Each sliding door of a delivery robot is pulled by two toothed belts, and this piece fixes a belt to the door's bracket. Measure from the pulleys' axis and from the side frame's outer face.

The belt has round teeth at 3 mm pitch and is 9 mm wide. Its pitch line runs 11.46 mm from the axis with the teeth toward it, and its middle is 7.85 mm off the frame. The bracket is a flat 2 mm sheet whose inner face lies 13 mm off the frame. It has two 3.4 mm holes 19 mm from the axis, 14 mm apart along the belt. The rail's carriage begins 29.5 mm from the axis, on the same side. The piece travels along the frame and must not rub on it.

If one belt does all the work it pulls with 38 N. The belts are endless and are laid in from the side. 12,000 a year.

At 12,000 a year a toothed shape is cheapest moulded, and PA6 with 30 % glass keeps its teeth stiff.

The body is 24 mm long, so eight full belt teeth engage: 38 / 8 = under 5 N each. The slot is open toward the bracket. The belt drops in sideways, the bracket then closes it, and the mould needs no slide.

The height is 12.3 mm, which leaves 0.7 mm to the frame. The slot's floor is 2.3 mm thick, so the slot is 10 mm deep for a 9 mm belt.

Two 6.4 mm posts take thread-forming 2.9 mm screws through the bracket's holes. They stand beside the belt on a 2.3 mm foot that ends 23 mm from the axis, 6.5 mm short of the carriage. A thin rib ties each post to the toothed body, so that the pull doesn't bend it.

The part in FreeCAD (millimetres):

```python
"""Belt clamp. A toothed slot for the belt, which the bracket closes; y is measured from the pulleys' axis, x runs along the belt.
z = 0 is the clamp's face toward the frame, 0.7 off it, and z points to the bracket."""

import math
import FreeCAD as App
import Part
from FreeCAD import Vector

DRAFT = 0.6
PILOT = {2.9: 2.3, 3.5: 2.8}  # thread-forming screws in plastic
FRAME_X = 168
CARRIAGE = (45.4, 27, 13)
SEAT_X = FRAME_X + CARRIAGE[2]
BELT_PITCH = 3
PULLEY_TEETH = 24
PITCH_R = PULLEY_TEETH * BELT_PITCH / (2 * math.pi)
GRIP_LONG = 24
GRIP_SCREWS = [(-19, -7), (-19, 7)]


def polygon(points, z=0):
    """A closed wire through the points, at height z."""
    return Part.makePolygon([Vector(u, v, z) for u, v in points + points[:1]])


def span(us, vs, r=0, z=0):
    """A rectangular wire between the given limits, with corners of radius r."""
    (u0, u1), (v0, v1) = sorted(us), sorted(vs)
    if not r:
        return polygon([(u0, v0), (u1, v0), (u1, v1), (u0, v1)], z)
    centres = [(u1 - r, v1 - r), (u0 + r, v1 - r), (u0 + r, v0 + r), (u1 - r, v0 + r)]
    starts = [(u1, v1 - r), (u0 + r, v1), (u0, v0 + r), (u1 - r, v0)]
    ends = [(u1 - r, v1), (u0, v1 - r), (u0 + r, v0), (u1, v0 + r)]
    edges = []
    for i in range(4):
        edges.append(Part.makeCircle(r, Vector(*centres[i], z), Vector(0, 0, 1), 90 * i, 90 * (i + 1)))
        edges.append(Part.makeLine(Vector(*ends[i], z), Vector(*starts[(i + 1) % 4], z)))
    return Part.Wire(edges)


def prism(us, vs, high, r=0):
    """A block standing on z = 0, which the draft narrows on the way up."""
    (u0, u1), (v0, v1) = sorted(us), sorted(vs)
    inset = high * math.tan(math.radians(DRAFT))
    top = span((u0 + inset, u1 - inset), (v0 + inset, v1 - inset), r - inset if r else 0, high)
    return Part.makeLoft([span(us, vs, r), top], True, True)


def pin(at, way, d, length, taper):
    """A round pin from a point along a direction; the taper narrows it."""
    return Part.makeCone(d / 2, d / 2 - length * math.tan(math.radians(taper)), length, at, way)


def widen(points, d):
    """The clockwise polygon with every side moved outward by d."""
    moved = []
    for i, (u, v) in enumerate(points):
        before, after = points[i - 1], points[(i + 1) % len(points)]
        n1 = Vector(before[1] - v, u - before[0], 0).normalize()
        n2 = Vector(v - after[1], after[0] - u, 0).normalize()
        shift = (n1 + n2) * (d / (1 + n1.dot(n2)))
        moved.append((u + shift.x, v + shift.y))
    return moved


def pilot(at, way, length, screw):
    return pin(at, way, PILOT[screw] + 0.1, length, 0.5)


BELT_BACK, BELT_LAND, BELT_TOOTH = 0.8, 0.38, 1.15  # back and land from the pitch line, tooth from the land
GRIP_HIGH, GRIP_FLOOR = SEAT_X - FRAME_X - 0.7, 2.3

back, land = -PITCH_R - BELT_BACK, BELT_LAND - PITCH_R

clamp = prism((-GRIP_LONG / 2, GRIP_LONG / 2), (back - 2.5, land + BELT_TOOTH + 2.3), GRIP_HIGH, 1)
foot = Part.Face(span((-GRIP_LONG / 2 + 1, GRIP_LONG / 2 - 1), (GRIP_SCREWS[0][0] - 4, back - 1), 1))
clamp = clamp.fuse(foot.extrude(Vector(0, 0, GRIP_FLOOR))).removeSplitter()
for y, x in GRIP_SCREWS:
    post = pin(Vector(x, y, 0), Vector(0, 0, 1), 6.4, GRIP_HIGH, DRAFT)
    rib = prism((x - 0.9, x + 0.9), (y, back - 1), GRIP_HIGH - 1)
    clamp = clamp.fuse([post, rib]).removeSplitter()
    clamp = clamp.cut(pilot(Vector(x, y, GRIP_HIGH), Vector(0, 0, -1), GRIP_HIGH - GRIP_FLOOR, 2.9))

teeth = [(k * BELT_PITCH + u, land + v) for k in range(-5, 5) for u, v in ((0.3, 0), (1, BELT_TOOTH + 0.1), (2, BELT_TOOTH + 0.1), (2.7, 0))]
slot = [(teeth[0][0], back), *teeth, (teeth[-1][0], back)]
slot_top = widen(slot, GRIP_HIGH * math.tan(math.radians(DRAFT)))
clamp = clamp.cut(Part.makeLoft([polygon(slot, GRIP_FLOOR), polygon(slot_top, GRIP_FLOOR + GRIP_HIGH)], True, True))

result = clamp.removeSplitter()
Part.show(result)
```
